- Front half of an underwater motor pod: it keeps the motor dry and hangs the pod under a boat.
- Datum: the joint with the rear housing, on the motor's axis; z runs forward.
- Rear housing: 96 mm across, with a 55.9 mm spigot 12 mm long that carries a 3 mm O-ring. Four M5 screws on an 86 mm circle reach 12 mm forward.
- Motor: 42 mm across, from z = 12 to 112, held by the housing.
- Mounting plate above: 72 x 90 mm, underside 30 mm above the axis, centre at z = 137. M6 threads at ±29 mm across and ±33 mm along, with a 24 mm hole in the middle.
- A sealed M16 x 1.5 socket with a 9 mm tail goes through that hole.
- Zinc disc, 32 mm across, on an M6 screw below, at z = 52.
- Side load: 180 N. Sea water, forward motion up to 3 m/s.
- Two a year.

The nose is a closed cup with a flat on its back. I turn it from 6061-T6 bar and mill the rest. Solid bar leaves no weld or joint ahead of the motor.

The bore is 46 mm, 2 mm clear of the motor, and runs to z = 150. That leaves 38 mm beyond the motor for its lead and the socket's tail. A 56 mm seat takes the spigot and its ring.

The flat lies in a pocket 90.4 mm long, which locates the mounting plate. A groove in it, 30 mm in mean diameter and 2.4 mm deep, squeezes a 3 mm ring by 20% round the M16 thread. Four M6 bolts pass up through the body beside the bore, with 2.7 mm of wall, so the dry space stays closed. Their heads sink into 11 mm counterbores.

The front closes in 68 mm with arcs of 75 and 20 mm. A flat 34 mm seat holds the zinc on metal. The M5 threads are 14 mm deep.

The model, in CadQuery:

```python
"""Pod nose. z runs forward and y up, on the motor's axis; the joint with the rear housing is at z = 78 here, so take 78 off for the brief's z."""

from math import sqrt
import cadquery as cq

CLEAR = {3: 3.4, 4: 4.5, 5: 5.5, 6: 6.6, 8: 9, 10: 11}  # clearance holes
PITCH = {3: 0.5, 4: 0.7, 5: 0.8, 6: 1, 8: 1.25, 10: 1.5}
BLIND = 13  # depth of blind threads


def nose(d, z, flank, tip):
    """The ends (radius, z) of the two arcs of a blunt nose that closes a diameter from z on."""
    rise = sqrt((flank - tip) ** 2 - (flank - d / 2) ** 2)
    return [((flank - d / 2) * tip / (flank - tip), z + rise * flank / (flank - tip)), (0, z + rise + tip)]


GLAND = 16
ANODE = (32, 8)
RING_ROOM, RING_GROOVE = 2.4, 4  # 3 mm cord, squeezed 20%
POD_D = 96
POD_SCREWS = (86, 4)  # pitch circle, count
CARRIER_END = 78
MOTOR_FACE = 90
NOSE_SEAT = 56
STRUT_AT = 215
POD_FLAT = 30
FOOT = (72, 90, 12)
FOOT_RING = 30
FOOT_HOLES = (58, 66)  # spacing along x and z
POD_BOLT_SEAT = -26
POD_ANODE_AT = 130
POD_ANODE_SEAT = 44.5
FOOT_NOTCH = FOOT[1] + 0.4
NOSE_FROM, NOSE_RADII = 260, (75, 20)
NOSE = nose(POD_D, NOSE_FROM, *NOSE_RADII)


def tap_depths(d, deep):
    """A blind thread is drilled three pitches deeper."""
    return round(d - PITCH[d], 1), deep + 3 * PITCH[d]


def tap(places, d, deep):
    """Blind tapped holes, along the normal of the workplane that holds the places."""
    core, drilled = tap_depths(d, deep)
    return places.circle(d / 2).extrude(deep).union(places.circle(core / 2).extrude(drilled))


body = (
    cq.Workplane("XZ")
    .moveTo(POD_D / 2, CARRIER_END)
    .lineTo(POD_D / 2, NOSE_FROM)
    .tangentArcPoint(NOSE[0], relative=False)
    .tangentArcPoint(NOSE[1], relative=False)
    .lineTo(0, 228)
    .lineTo(46 / 2, 228)
    .lineTo(46 / 2, MOTOR_FACE + 1)
    .lineTo(NOSE_SEAT / 2, MOTOR_FACE + 1)
    .lineTo(NOSE_SEAT / 2, CARRIER_END + 1)
    .lineTo(NOSE_SEAT / 2 + 1, CARRIER_END)
    .close()
    .revolve(360, (0, 0, 0), (0, 1, 0))
)

joint = cq.Workplane("XY", origin=(0, 0, CARRIER_END))
body = body.cut(tap(joint.polarArray(POD_SCREWS[0] / 2, 0, 360, POD_SCREWS[1]), 5, BLIND + 1))

# The strut's foot
body = body.cut(
    cq.Workplane("XY")
    .box(POD_D, POD_D, FOOT_NOTCH, centered=(True, False, True))
    .translate((0, POD_FLAT, STRUT_AT))
)
flat = cq.Workplane("XZ", origin=(0, POD_FLAT, STRUT_AT))
bolt_seat = cq.Workplane("XZ", origin=(0, POD_BOLT_SEAT, STRUT_AT))
body = (
    body
    .cut(flat.circle(GLAND / 2).extrude(POD_FLAT))  # M16 x 1.5 for the socket
    .cut(flat.rarray(*FOOT_HOLES, 2, 2).circle(CLEAR[6] / 2).extrude(POD_FLAT + POD_D))
    .cut(bolt_seat.rarray(*FOOT_HOLES, 2, 2).circle(11 / 2).extrude(POD_D + POD_BOLT_SEAT))
)

# The anode's seat
anode_seat = cq.Workplane("ZX", origin=(0, -POD_ANODE_SEAT, POD_ANODE_AT))
body = (
    body
    .cut(anode_seat.circle((ANODE[0] + 2) / 2).extrude(POD_ANODE_SEAT - POD_D))
    .cut(tap(anode_seat, 6, BLIND + 1))
)

# The O-ring's groove in the flat
result = body.cut(
    flat.circle((FOOT_RING + RING_GROOVE) / 2)
    .circle((FOOT_RING - RING_GROOVE) / 2)
    .extrude(RING_ROOM)
)
```
